This bracket closes the front of a stepping motor, carries its front bearing and bolts it to a machine with a 73 mm pilot bore, deeper than the 2 mm high pilot, and four M6 bolts on a 69.6 mm square, whose 12 mm washers sit behind an 85 mm square flange. Counting depth from the mounting face, the 32 by 9 mm bearing starts at 2 mm, the stator's end face with its 52.16 mm bore lies at 15 mm, the coils reach forward to 8.5 mm outside a radius of 28.9 mm, the rotor starts at 17.5 mm, and four M4 screws on a 75 by 45 mm rectangle have heads 7 mm wide and 2.6 mm high that must stay below the face. The bearing brings 490 N sideways and up to 68 N forward, a 12.7 mm shaft passes through, and 30,000 are needed a year for indoor use.

At 30,000 a year a die pays, so I cast the bracket in A380 and machine only its faces, fits and holes.

- **Alignment:** the 32.02 mm bearing bore and a 52.14 mm spigot, 1.5 mm high, are turned in one chucking, so the bearing follows the stator bore. The spigot ends 1 mm short of the rotor.
- **Flange:** it is 10 mm thick at the ears. Behind it the corners are notched to 6.7 mm from the bolt centres, which clears the washers.
- **Bearing load:** the hub surrounds the full 9 mm of the outer ring, at 490 / (32 × 9) = 1.7 MPa. Four ribs tie it to the spigot ring.
- **Screws:** counterbores 4 mm deep sink the heads 1.4 mm. Bosses inside leave 3 mm of metal under them.
- **Casting:** walls are mostly 2.5 to 4.5 mm thick, but thin to 0.9 mm between the screws' counterbores and the bracket's sides. Draft is 1.25 degrees outside and 2.5 to 3 degrees inside.

The model, in build123d:

```python
"""Front bracket."""

from math import cos, dist, radians, sin, tan
from build123d import *

FRAME = 85
HALF = FRAME / 2
SHOULDER = 26  # half the width of a side, between the corner notches
NOTCH = 29.5  # where the two walls of a notch meet
SHOULDER_R = 4
NOTCH_R = 3
STACK_FRONT = 15
FLANGE_T = 10
FLANGE_R = 7.5
FLANGE_EDGE_R = 1.5  # behind the ears
PILOT_D = 73
PILOT_H = 2
MOUNT_PITCH = 69.6
MOUNT_D = 6.5
MOUNT_CHAMFER = 0.4
SHAFT_HOLE_D = 16.5
SCREW_PITCH = (75, 45)
SCREW_HOLE_D = 4.5
COUNTERBORE_D = 8
COUNTERBORE_DEPTH = 4
WALL = 3
STOCK = 0.5  # on faces that are turned
BORE_STOCK = 0.25  # at the mouth of cored holes and the tip of the spigots
SHOULDER_STOCK = 0.3  # on the floors of the bearing bores
FRONT_DRAFT = 1.25
CORE_DRAFT = 3
ROOM_DRAFT = 2.5
CAST_R = 1
ROOM_CORNER_R = 2.5
FRONT_FLOOR = 2.5
BOSS_D = 8
HEAD_BOSS_D = 12
HEAD_BOSS_TOP = 7
HUB_D = 37
RIBS = 4
RIB_T = 2
RING_BORE = 47
SPIGOT_H = 1.5
SPIGOT_RELIEF = 0.5
SHIELD_RELIEF_D = 26
SHIELD_RELIEF = 0.7
LEAD_IN = 0.5
EDGE_BREAK = 0.3
YOKE = 37.6  # from the axis to the back of the slots
ROTOR_D = 52
AIR_GAP = 0.08  # outlasts the play of spigots and bearing bores, runout and the side load
BORE_D = ROTOR_D + 2 * AIR_GAP
SPIGOT_D = BORE_D - 0.02  # g6
BEARING_D = 32
BEARING_W = 9
HOUSING_D = BEARING_D + 0.02  # H7: the outer rings slide
FRONT_BEARING = 2


def turned(point, angle):
    """A point of the plane, turned about the axis."""
    x, y = point
    a = radians(angle)
    return x * cos(a) - y * sin(a), x * sin(a) + y * cos(a)


def lean(height, angle):
    return height * tan(radians(angle))


def level(depth):
    return Plane.XY.offset(depth)


SCREWS = [(i * SCREW_PITCH[0] / 2, j * SCREW_PITCH[1] / 2) for i, j in ((1, 1), (-1, 1), (-1, -1), (1, -1))]
MOUNTS = [turned((MOUNT_PITCH / 2, MOUNT_PITCH / 2), a) for a in range(0, 360, 90)]


def cross_corners(inset, shoulder_r, notch_r):
    """The body's outline behind the flange, as corners (x, y, radius)."""
    slope = (NOTCH - SHOULDER) / (HALF - NOTCH)
    drop = inset * (1 + slope**2) ** 0.5
    side, shoulder, notch = HALF - inset, SHOULDER + inset * slope - drop, NOTCH - drop / (1 + slope)
    quarter = [((side, shoulder), shoulder_r), ((notch, notch), notch_r), ((shoulder, side), shoulder_r)]
    return [(*turned(p, a), r) for a in range(0, 360, 90) for p, r in quarter]


def rounded(corners):
    """A face from corners (x, y, radius)."""
    with BuildSketch() as sketch:
        Polygon(*[c[:2] for c in corners], align=None)
        for radius in {c[2] for c in corners} - {0}:
            fillet([v for v in sketch.vertices() if any(c[2] == radius and dist(c[:2], (v.X, v.Y)) < 1e-4 for c in corners)], radius)
    return sketch.sketch


def disc(diameter, depth):
    with BuildSketch(level(depth)) as sketch:
        Circle(diameter / 2)
    return sketch.sketch


def section(points):
    """A half section from points (radius, depth), to revolve."""
    with BuildSketch(Plane.XZ) as sketch:
        Polygon(*points, align=None)
    return sketch.sketch


def coil_room(depth, notch_r):
    """The hollow between rim and spigot ring, at its mouth."""
    with BuildSketch(level(depth)) as room:
        add(rounded(cross_corners(WALL, ROOM_CORNER_R, notch_r)))
        with Locations(*SCREWS):
            Circle(BOSS_D / 2, mode=Mode.SUBTRACT)
        fillet([v for v in room.vertices() if any(abs(dist(s, (v.X, v.Y)) - BOSS_D / 2) < 1e-4 for s in SCREWS)], ROOM_CORNER_R)
    return room.sketch


def hub_pockets(depth, ring_r):
    """The pockets between bearing hub, spigot ring and their ribs, at their mouth."""
    with BuildSketch(level(depth)) as pockets:
        Circle(ring_r)
        Circle(HUB_D / 2, mode=Mode.SUBTRACT)
        with PolarLocations(ring_r, RIBS, 45):
            Rectangle(ring_r, RIB_T, mode=Mode.SUBTRACT)
        fillet(pockets.vertices(), 1.6)
    return pockets.sketch


def drafted(sketch, height, angle, end_r=0):
    """A level sketch drawn out along z (against it, if height is negative), narrowing by the draft angle; its far edge may be rounded."""
    way = 1 if height > 0 else -1
    with BuildPart() as body:
        extrude(sketch, abs(height), dir=(0, 0, way))
        walls = [f for f in body.faces() if abs(f.normal_at().Z) < 0.5]
        draft(walls, Plane(origin=(0, 0, sketch.vertices()[0].Z), z_dir=(0, 0, way)), angle)
        if end_r:
            fillet(body.edges().group_by(Axis.Z)[-1 if way > 0 else 0], end_r)
    return body.part


def spigot_ring(face, floor, hub_top, way):
    """Spigot ring, ribs and the solid bearing hub as cast. They stand on the floor; way points from the stator to it."""
    top = face - way * (SPIGOT_H + STOCK)
    outer, inner = SPIGOT_D / 2 + BORE_STOCK, RING_BORE / 2
    foot = outer + lean(abs(floor - top), ROOM_DRAFT)
    step = inner - lean(abs(hub_top - top), CORE_DRAFT)
    with BuildPart() as ring:
        with BuildSketch(Plane.XZ) as half:
            Polygon((inner, top), (outer, top), (foot, floor), (foot + 2 * CAST_R, floor), (foot + 2 * CAST_R, floor + way),
                    (0, floor + way), (0, hub_top), (step, hub_top), align=None)
            fillet(half.vertices().sort_by_distance((foot, floor))[0], CAST_R)
        revolve(axis=Axis.Z)
        for pocket in hub_pockets(hub_top, step - 0.2).faces():
            add(drafted(pocket, floor - hub_top, CORE_DRAFT, 0.8), mode=Mode.SUBTRACT)
    return ring.part


def hub_core(hub_top, seat, relief_d, floor, outside, way):
    """Bearing bore, the recess behind its shoulder and the shaft hole as cast."""
    bore, shelf = HOUSING_D / 2 - BORE_STOCK, seat - way * SHOULDER_STOCK
    relief, hole = relief_d / 2, SHAFT_HOLE_D / 2 - BORE_STOCK
    return Plane.XZ * rounded([(0, hub_top, 0), (bore, hub_top, 0), (bore - lean(abs(shelf - hub_top), CORE_DRAFT), shelf, 0.6), (relief, shelf, 0),
                               (relief - 0.6, floor, 0.6), (hole, floor, 0), (hole - 0.3, outside, 0), (0, outside, 0)])


def stator_side_cuts(face, hub_top, seat, outside, way):
    """What the lathe takes from the stator's side: rim, spigot, bearing bore and shaft hole, in one chucking."""
    tip, past, spigot, bore = face - way * SPIGOT_H, face - way * 2 * SPIGOT_H, SPIGOT_D / 2, HOUSING_D / 2
    relief, hole = face + way * SPIGOT_RELIEF, SHAFT_HOLE_D / 2
    return section([(0, past), (FRAME, past), (FRAME, face), (YOKE - 5, face), (YOKE - 5, relief), (spigot, relief), (spigot, tip + way * EDGE_BREAK),
                    (spigot - EDGE_BREAK, tip), (bore + LEAD_IN, tip), (bore + LEAD_IN, hub_top), (bore, hub_top + way * LEAD_IN),
                    (bore, seat), (hole, seat), (hole, outside), (0, outside)])


FRONT_HUB_TOP = FRONT_BEARING + BEARING_W + 1


def pilot_casting():
    return drafted(disc(PILOT_D + 2 * STOCK, -STOCK), STOCK - PILOT_H, 5)


def counterbore_cores():
    core = drafted(disc(COUNTERBORE_D - 2 * BORE_STOCK, -STOCK), COUNTERBORE_DEPTH, 4.5, STOCK)
    return [Pos(x, y) * core for x, y in SCREWS]


def front_casting():
    mouth = STACK_FRONT + STOCK
    with BuildSketch(level(-STOCK)) as flange:
        RectangleRounded(FRAME, FRAME, FLANGE_R)
    with BuildSketch(level(FRONT_FLOOR)) as head_bosses:
        with Locations(*SCREWS):
            Circle(HEAD_BOSS_D / 2)
    room = drafted(coil_room(mouth, NOTCH_R + WALL), FRONT_FLOOR - mouth, CORE_DRAFT, CAST_R)
    room -= [drafted(boss, HEAD_BOSS_TOP - FRONT_FLOOR, CORE_DRAFT, CAST_R / 2) for boss in head_bosses.faces()]
    mount_core = drafted(disc(MOUNT_D - 2 * BORE_STOCK, FLANGE_T), -FLANGE_T - STOCK, CORE_DRAFT)
    screw_core = drafted(disc(SCREW_HOLE_D - 2 * BORE_STOCK, mouth), COUNTERBORE_DEPTH - STOCK - mouth, ROOM_DRAFT)
    with BuildPart() as casting:
        add(drafted(flange.sketch, FLANGE_T + STOCK, FRONT_DRAFT, FLANGE_EDGE_R))
        add(drafted(level(-STOCK) * rounded(cross_corners(0, SHOULDER_R, NOTCH_R)), mouth + STOCK, FRONT_DRAFT))
        add(pilot_casting())
        add(room, mode=Mode.SUBTRACT)
        add(spigot_ring(STACK_FRONT, FRONT_FLOOR, FRONT_HUB_TOP, -1))
        revolve(hub_core(FRONT_HUB_TOP, FRONT_BEARING, SHIELD_RELIEF_D, FRONT_BEARING - SHIELD_RELIEF, -PILOT_H, -1), Axis.Z, mode=Mode.SUBTRACT)
        add(counterbore_cores(), mode=Mode.SUBTRACT)
        with Locations(*MOUNTS):
            add(mount_core, mode=Mode.SUBTRACT)
        with Locations(*SCREWS):
            add(screw_core, mode=Mode.SUBTRACT)
    return casting.part


with BuildPart() as bracket:
    add(front_casting())
    revolve(stator_side_cuts(STACK_FRONT, FRONT_HUB_TOP, FRONT_BEARING, -PILOT_H, -1), Axis.Z, mode=Mode.SUBTRACT)
    pilot = PILOT_D / 2
    revolve(section([(pilot - EDGE_BREAK, -PILOT_H), (pilot, EDGE_BREAK - PILOT_H), (pilot, 0), (FRAME, 0), (FRAME, -PILOT_H)]), Axis.Z, mode=Mode.SUBTRACT)
    with Locations(*[Location((x, y, 0), (180, 0, 0)) for x, y in MOUNTS]):
        CounterSinkHole(MOUNT_D / 2, MOUNT_D / 2 + MOUNT_CHAMFER, counter_sink_angle=90)
    with Locations(*[Location((x, y, 0), (180, 0, 0)) for x, y in SCREWS]):
        CounterBoreHole(SCREW_HOLE_D / 2, COUNTERBORE_D / 2, COUNTERBORE_DEPTH)

result = bracket.part
```
